- Stiffen the thin front wall of a battery can where a power receptacle is mounted, and give its seal a flat seat.
- Datum: the receptacle's axis on the wall's outer face; x across, y up.
- Wall: 1 mm stainless 304, flat to x = ±95.5, with an oval opening of 74 x 36.4 mm, corner radius 12.5.
- The receptacle's boss, 73 x 35.4 mm with 12 mm corners, passes through.
- A 4 mm tapped pad, 113.5 x 54 mm, lies on the plate's front. Four 8-32 screws, on 87 x 20 mm, end 0.5 mm behind the pad.
- A rubber ring presses on the plate's front, from 0.7 to 2.6 mm outside the boss.
- The cover's edge is at y = 30; a connector nut reaches up to y = -61.
- The plug's pull arrives through the pad. Gas must not leak behind the plate.
- 2,000 pieces a year.

A 1 mm wall with a large hole would flex when the plug is pulled, so the plate has to spread that pull well beyond the pad. At 171 mm wide it reaches almost 29 mm past the pad on each side. It is 62 mm high and sits 2.5 mm low on the receptacle's axis, which leaves 1.5 mm below the cover's edge.

I choose 2 mm stainless 304, laser-cut, so that it can be welded to the wall all round the opening and no gas passes behind it. That weld alone would not spread the pull: the plate's outer part would lift off the wall, and the wall would still flex round the opening. The plate therefore also needs short welds to the wall at intervals along all four outer sides. The opening matches the wall's, with 0.5 mm round the boss. The ring therefore lands wholly on the plate, its inner edge 0.2 mm from the opening.

Four 4.6 mm holes make room for the screw tips, which would otherwise strike the plate before the screws were tight. The corners have a 9.5 mm radius, and the outer front edge is rounded to 1 mm on the mill.

CAD program (CadQuery, mm):

```python
"""Front plate."""

import cadquery as cq

PLATE_W, PLATE_H, PLATE_R, PLATE_T, PLATE_DROP, PLATE_ROUND = 171, 62, 9.5, 2, 2.5, 1
BOSS_W = 73
BOSS_H = 35.4
BOSS_R = 12
OPENING_GAP = 0.5
SCREW_X = 87
SCREW_Y = 20
SCREW_HOLE = 4.6


def oval(gap):
    """The outline of the receptacle's boss, gap larger all round."""
    return (
        cq.Sketch()
        .rect(BOSS_W + 2 * gap, BOSS_H + 2 * gap)
        .vertices()
        .fillet(BOSS_R + gap)
        .reset()
    )


plate = (
    cq.Workplane("XY", origin=(0, -PLATE_DROP, 0))
    .box(PLATE_W, PLATE_H, PLATE_T, centered=(True, True, False))
    .edges("|Z")
    .fillet(PLATE_R)
    .faces(">Z")
    .edges()
    .fillet(PLATE_ROUND)
)

opening = cq.Workplane("XY").placeSketch(oval(OPENING_GAP)).extrude(PLATE_T)

# room for the screws' tips
screw_holes = (
    cq.Workplane("XY")
    .rarray(SCREW_X, SCREW_Y, 2, 2)
    .circle(SCREW_HOLE / 2)
    .extrude(PLATE_T)
)

result = plate.cut(opening).cut(screw_holes)
```
